- Job: the hinged upper end of a tubular brace on a ski-tow pylon.
- Datum: the hinge pin's axis.
- Lug on the post: 8 mm thick, nose radius 10 mm, its edges flaring 10 degrees each toward the post. The post's surface is 24.5 mm from the datum.
- Pin: a bought 8 mm ring pin with a 25 mm grip, pulled out by hand.
- Brace tube: 25 mm outside, 22.6 mm inside. It begins 20 mm from the datum and is joined for good.
- Motion: from plumb beside the post up to level.
- Load: 4,600 N of compression along the brace.
- Used in salt water; 4,000 a year.

A 25 mm round body suits both neighbours: it runs flush into the tube and fills the pin's 25 mm grip. It is turned from stainless 316 bar, then slotted and cross-drilled.

The slot is 9 mm wide for the 8 mm lug and leaves two cheeks 8 mm thick at the pin. They bear 4,600 / (8 × 16) = 36 MPa. Its floor is 14 mm from the pin, so the lug's flared edge stays clear when the brace hangs plumb. The pin hole is 8.3 mm, for a pin drawn by hand.

The nose reaches 8 mm past the pin and has a 2 mm chamfer. It swings well inside the 24.5 mm to the post.

A 22.3 mm spigot, 15 mm long, locates the tube for welding. A 5 mm hole along the axis lets air and water out of the tube.

The part in CadQuery (millimetres):

```python
"""Upper fork."""

import cadquery as cq

EDGE = 1                                        # chamfer on turned ends
SLIP = 0.3                                      # play of spigots in their bores
DRAIN = 5                                       # drains and vents the welded tubes
OUTER_D = 25
OUTER_WALL = 1.2
FORK_NOSE, FORK_L, FORK_EDGE = 8, 20, 2
SLOT_W, SLOT_L, FORK_SPIGOT = 9, 14, 15
PIN_HOLE = 8.3

d = OUTER_D
wall = OUTER_WALL

end = (
    cq.Workplane("XY", origin=(0, 0, -FORK_NOSE))
    .circle(d / 2)
    .extrude(FORK_NOSE + FORK_L)
    .faces("<Z")
    .chamfer(FORK_EDGE)
    .faces(">Z")
    .workplane()
    .circle((d - SLIP) / 2 - wall)
    .extrude(FORK_SPIGOT)
    .faces(">Z")
    .chamfer(EDGE)
    .cut(cq.Workplane("XY").box(2 * d, SLOT_W, 2 * SLOT_L))
    .faces(">Z")
    .workplane()
    .hole(DRAIN)
    .cut(cq.Workplane("XZ").circle(PIN_HOLE / 2).extrude(d, both=True))
)

result = end
```
